- Job: close the outer end of a bearing carrier and hold the shaft seal.
- Datum: the carrier's end face, with outwards positive.
- The carrier has an 85 mm bore, a 130 mm outside diameter and six M8 threads on a 108 mm circle. Hexagon heads are 13 mm across flats.
- The seal is 40 × 55 × 7 mm. Its 40 mm track runs from 11 to 26 mm outside the face.
- A 65 mm lock nut turns inside the bore, ending 14 mm short of the face.
- The shaft turns at 1,450 rpm. Oil stands inside up to 22 mm below the shaft's axis and splashes higher, and the outside air is dusty.
- An oil pocket, 12 mm wide, opens in the carrier's end face below the shaft, from the bore out to 55 mm from the axis. The cap covers it.
- Fitters change the seal with the cap off.
- Yearly need: 300.

The seal must run true to the shaft, so the cap centres itself with an 84.9 mm spigot, 5 mm deep, in the carrier's bore. The spigot end stays about 9 mm clear of the lock nut.

I cast it in iron with the boss up and turn both sides. The boss stands 22 mm out and holds the seal from 15 to 22 mm, on the track. A 6 mm ledge behind the seal stops it when it is pressed in, and the 47 mm hole through the ledge clears the shaft.

The boss is 86 mm across, which leaves about 3.5 mm to the screw heads. The flange is 10 mm thick and matches the carrier's outside diameter, so it reaches 10 mm past the oil pocket. The lower part of this joint lies under oil, and the flange is therefore bedded in liquid sealant.

The model, in FreeCAD:

```python
"""Input seal cap."""

import math

import FreeCAD as App
import Part
from FreeCAD import Vector

REAR_BEARING_OUTSIDE = 85  # 33209
SPIGOT_PLAY = 0.1
CLEARANCE = {8: 9, 10: 11, 12: 13.5}  # ISO 273
CAP_R, CAP, CAP_CIRCLE, CAP_SCREW, CAP_BOSS_R, CAP_BOSS = 65, 10, 108, 8, 43, 22
INPUT_SEAL = (40, 55, 7)


def outline(*corners):
    """A face through (radius, z) corners; a third number is that corner's radius."""
    points = [Vector(c[0], 0, c[1]) for c in corners]
    bends = []
    for i, (p, corner) in enumerate(zip(points, corners)):
        if len(corner) < 3:
            bends.append([p])
            continue
        radius = corner[2]
        back = (points[i - 1] - p).normalize()
        ahead = (points[(i + 1) % len(points)] - p).normalize()
        half = back.getAngle(ahead) / 2
        start = p + back * (radius / math.tan(half))
        middle = p + (back + ahead).normalize() * (radius / math.sin(half) - radius)
        end = p + ahead * (radius / math.tan(half))
        bends.append([start, middle, end])
    edges = []
    for i, bend in enumerate(bends):
        edges.append(Part.LineSegment(bends[i - 1][-1], bend[0]).toShape())
        if len(bend) == 3:
            edges.append(Part.Arc(*bend).toShape())
    return Part.Face(Part.Wire(edges))


def circle_of(diameter, count, start):
    angles = [math.radians(start + 360 * k / count) for k in range(count)]
    return [(diameter / 2 * math.cos(a), diameter / 2 * math.sin(a)) for a in angles]


def turned(corners):
    """The solid that (radius, z) corners sweep about z."""
    return outline(*corners).revolve(Vector(0, 0, 0), Vector(0, 0, 1), 360)


def cap_outline():
    """The seal cap's section: its flange lies on z = 0, the boss with the seal above it."""
    spigot, seal, seat = (REAR_BEARING_OUTSIDE - SPIGOT_PLAY) / 2, INPUT_SEAL[1] / 2, CAP_BOSS - INPUT_SEAL[2]
    return [(seal + 0.5, CAP_BOSS), (CAP_BOSS_R - 2, CAP_BOSS, 7), (CAP_BOSS_R, CAP, 1.5), (CAP_R, CAP, 2), (CAP_R, 0), (spigot, 0, 0.4), (spigot, -4), (spigot - 1, -5),
            (spigot - 6, -5), (spigot - 8, seat - 6, 3), (seal - 4, seat - 6), (seal - 4, seat), (seal, seat, 0.5), (seal, CAP_BOSS - 1.5)]


cap = turned(cap_outline())
holes = [Part.makeCylinder(CLEARANCE[CAP_SCREW] / 2, CAP, Vector(x, y, 0))
         for x, y in circle_of(CAP_CIRCLE, 6, 0)]
cap = cap.cut(holes)

result = cap
Part.show(result)
```
